- A hoist's load chain runs down through a trolley's steel deck. This piece keeps it off the hole's edge.
- Datum: the deck's top face and the hole's axis.
- Deck: 20 thick, hole 30, two M6 threads at 26 either side of the axis.
- Chain: 5 x 15 round steel links, about 17 across, running on the axis at up to 8 m/min.
- Chain pull up to 3.4 kN, in the lifting test; up to 1 degree out of plumb.
- Above the deck, 300 is free around the chain.
- It wears, and the user's technicians must be able to change it from above.
- Dry hall; three a year.

One degree of lean turns 3.4 kN into about 59 N of side force, so this is a rubbing part and not a strong one. Phosphor bronze wears before the chain does, and the user can turn a spare on a plain lathe.

The 24 mm bore leaves about 3.5 mm around the links, so they pass without catching; its edges are broken by 0.8. A 29.5 mm spigot, 6 deep, centres the bush in the deck's hole.

A flange 70 x 6 lies on the deck with two 6.6 mm holes, so two screws free it from above, once the chain is drawn out. The tube is 36 mm outside, which leaves room for the screw heads beside it. It stands 110 mm above the deck.

CAD program (FreeCAD, mm):

```python
"""Chain bush. Leads the hoist's chain through the deck."""

import FreeCAD as App
import Part
from FreeCAD import Vector

BUSH_H, BUSH_D, BUSH_BORE, BUSH_FLANGE, BUSH_SCREW = 110, 36, 24, (70, 6), 26
CHAIN_HOLE = 30
BOTH = (-1, 1)


def turned(points):
    outline = [Vector(r, 0, z) for r, z in points]
    face = Part.Face(Part.makePolygon(outline + outline[:1]))
    return face.revolve(Vector(0, 0, 0), Vector(0, 0, 1), 360)


BUSH_SCREW_AT = [(s * BUSH_SCREW, 0) for s in BOTH]

start, edge = -6, 0.8
bore_r = BUSH_BORE / 2
spigot_r = (CHAIN_HOLE - 0.5) / 2
flange_r, flange_h = BUSH_FLANGE[0] / 2, BUSH_FLANGE[1]
bush_r = BUSH_D / 2

# The half section, with each outer corner broken
part = turned([
    (bore_r, start + edge),
    (bore_r + edge, start),
    (spigot_r - edge, start),
    (spigot_r, start + edge),
    (spigot_r, 0),
    (flange_r - edge, 0),
    (flange_r, edge),
    (flange_r, flange_h - edge),
    (flange_r - edge, flange_h),
    (bush_r, flange_h),
    (bush_r, BUSH_H - edge),
    (bush_r - edge, BUSH_H),
    (bore_r + edge, BUSH_H),
    (bore_r, BUSH_H - edge),
])

for x, y in BUSH_SCREW_AT:
    part = part.cut(Part.makeCylinder(6.6 / 2, flange_h, Vector(x, y, 0)))

result = part
Part.show(result)
```
